A field carrier's leg is raised by a motor through two spur gear stages. This shaft links the stages, and the load hangs on it whenever the motor's brake holds.

Heights are from its lower end.

- Bearings 17 × 35 × 10 mm at 0 to 10 and 54 to 64 mm.
- It carries a driven wheel with a 17 mm bore, keyed 5 × 5 × 22 mm, hub from 10 to 34 mm.
- It drives a second wheel: 53 teeth, module 2, 20° pressure angle, face from 37 to 51 mm, axis 75 mm away. This stage must reduce 53:22.
- Torque up to 29 N·m at 540 rpm, in both directions.
- Runs in grease, from −25 °C.
- No slip or breakage may drop the load.
- 400 pieces a year.

Because the load hangs on this shaft, I want as few joints in it as possible. The 22-tooth pinion is cut in one piece with it, which leaves the driven wheel's key as the only joint.

It is turned from 42CrMo4 bar, hobbed, hardened at the teeth and ground at the journals. The pinion's 48 mm tip circle is the largest diameter, so bar stock of little more than that does.

The tooth force is 29 / 0.022 = 1.3 kN. Over the mating wheel's 14 mm face that gives about 140 MPa at the tooth root, modest for this steel. The pinion is 16 mm wide, so the mesh keeps its full width if the wheels sit 1 mm off. The key sees some 100 MPa on its flank.

One 17 mm journal takes the lower bearing and the wheel. A 22 mm shoulder stops the wheel's hub, and another on the far side of the teeth seats the upper bearing.

The model, in CadQuery:

```python
"""Lay shaft, upright on the z axis. Heights here are from the floor: its lower end, the brief's zero, lies at z = 902."""

import math
import cadquery as cq


def sin(angle):
    return math.sin(math.radians(angle))


def cos(angle):
    return math.cos(math.radians(angle))


def involute_wheel(module, teeth, backlash):
    """The outline of a 20 degree spur wheel, with a tooth on +x."""
    pitch = module * teeth / 2
    base, tip, root = pitch * cos(20), pitch + module, pitch - 1.25 * module

    def roll(r):
        angle = math.acos(base / r)
        return math.degrees(math.tan(angle) - angle)

    def point(r, tooth, side, flare=0):
        angle = 360 * tooth / teeth + side * (90 / teeth - math.degrees(backlash / 2 / pitch - flare * module / r) + roll(pitch) - roll(max(r, low)))
        return r * cos(angle), r * sin(angle)

    low = max(base, root + module / 2)  # below this lies the fillet that the hob leaves
    radii = [low + (tip - low) * k / 4 for k in range(5)]
    wheel = cq.Workplane("XY").moveTo(*point(root, -1, 1, 0.37))
    for k in range(teeth):
        wheel = (
            wheel.lineTo(*point(root, k, -1, 0.37))
            .threePointArc(point(root + 0.14 * module, k, -1, 0.125), point(low, k, -1))
            .spline([point(r, k, -1) for r in radii[1:]], includeCurrent=True)
            .lineTo(*point(tip, k, 1))
            .spline([point(r, k, 1) for r in radii[-2::-1]], includeCurrent=True)
            .threePointArc(point(root + 0.14 * module, k, 1, 0.125), point(root, k, 1, 0.37))
        )
    return wheel.close()


SCREW_KEY = (17, 5, 5, 22, 3)  # DIN 6885 A: shaft, width, height, length, seat


def make_key(shaft, width, height, length, seat):
    """It lies along z, as seated at +x of its shaft; seat: its depth in the shaft."""
    return (
        cq.Workplane("YZ")
        .workplane(offset=shaft / 2 - seat)
        .slot2D(length, width, 90)
        .extrude(height)
    )


B6003_BORE, B6003_WIDTH = 17, 10
YOKE_LOW = 912
LIFT_MODULE, SMALL_TEETH, LIFT_BACKLASH, GEAR_WIDE, GEAR_HUB = 2, 22, 0.15, 14, 10
GEAR_LONG = GEAR_HUB + GEAR_WIDE
LAY_WHEEL_Z, SCREW_WHEEL_Z = YOKE_LOW, YOKE_LOW + GEAR_WIDE + 3
LAY_BEARINGS = (LAY_WHEEL_Z - B6003_WIDTH, SCREW_WHEEL_Z + GEAR_LONG + 3)
SECOND_MESH = (SCREW_WHEEL_Z + GEAR_HUB - 1, SCREW_WHEEL_Z + GEAR_LONG + 1)  # each pinion is wider than its wheel
LAY_JOURNAL = B6003_BORE / 2 + 0.005
LAY_SHOULDER = 11

journal = (
    cq.Workplane("XY", origin=(0, 0, LAY_BEARINGS[0]))
    .circle(LAY_JOURNAL)
    .extrude(LAY_BEARINGS[1] + B6003_WIDTH - LAY_BEARINGS[0])
    .edges("%CIRCLE")
    .chamfer(0.5)
)
shoulder = (
    cq.Workplane("XY", origin=(0, 0, LAY_WHEEL_Z + GEAR_LONG))
    .circle(LAY_SHOULDER)
    .extrude(LAY_BEARINGS[1] - LAY_WHEEL_Z - GEAR_LONG)
)
pinion = (
    involute_wheel(LIFT_MODULE, SMALL_TEETH, LIFT_BACKLASH)
    .extrude(SECOND_MESH[1] - SECOND_MESH[0])
    .translate((0, 0, SECOND_MESH[0]))
)

shaft = (
    journal.union(shoulder)
    .union(pinion)
    .cut(make_key(*SCREW_KEY).translate((0, 0, LAY_WHEEL_Z + GEAR_LONG / 2)))
)

result = shaft
```
